We need a lid for the service opening at the rear of a robot's elbow, behind which four cable connectors are parted when the forearm is changed. Measured from the opening's centre, the hole is 104 x 78 mm, and M5 threads for 10 mm screws stand at ±61 across and ±44 up. An air line plug with a 14 mm hexagon and an M10 thread screws into the casting 62 to one side and 26 below centre, and clamps through the lid. The flat face round the opening is 172 wide and 149 high. It carries no load beyond a knock, but hot spatter lands on it and dust must stay out. Quantity: 400 a year.

With no load to carry, the lid only has to be flat, light and proof against spatter, which would mark or melt a plastic one. I laser cut it from 3 mm 5052 aluminium and powder coat it. There is nothing to bend or tap.

It measures 144 x 116, which gives a seat 20 mm wide at the ends and 19 above and below for the gasket. The corners have a 24 mm radius and still leave nearly 5 mm of metal outside the screw holes. Those are 5.5 mm, and the 10 mm screws keep 7 mm in the casting's threads.

The air plug passes an 11 mm hole. That leaves 4.5 mm to the edge, enough because the plug's hexagon presses the plate down on the casting there.

CAD program (FreeCAD, mm):

```python
"""Elbow back cover."""

import FreeCAD as App
import Part
from FreeCAD import Vector

CLEAR = {3: 3.4, 4: 4.5, 5: 5.5, 6: 6.6, 8: 9, 10: 11}

PLUG_D = 10
BACK_COVER = (144, 116)
BACK_THICK = 3
BACK_SCREWS = [(u, v) for u in (-61, 61) for v in (-44, 44)]
AIR_PORT = (-62, -26)  # for a user's air line, and capped


def disc(radius, at=(0, 0)):
    return Part.makeCylinder(radius, BACK_THICK + 2, Vector(*at, -1))


def pierced(shape, *patterns):
    """A blank with round holes: (spots, diameter) for each pattern."""
    return shape.cut([disc(d / 2, at) for spots, d in patterns for at in spots])


def back_blank():
    width, height = BACK_COVER
    plate = Part.makeBox(width, height, BACK_THICK, Vector(-width / 2, -height / 2, 0))
    corners = [e for e in plate.Edges if e.BoundBox.ZLength > BACK_THICK / 2]
    plate = plate.makeFillet(24, corners)
    return pierced(plate, (BACK_SCREWS, CLEAR[5]), ([AIR_PORT], CLEAR[PLUG_D]))


cover = back_blank()

result = cover
Part.show(result)
```
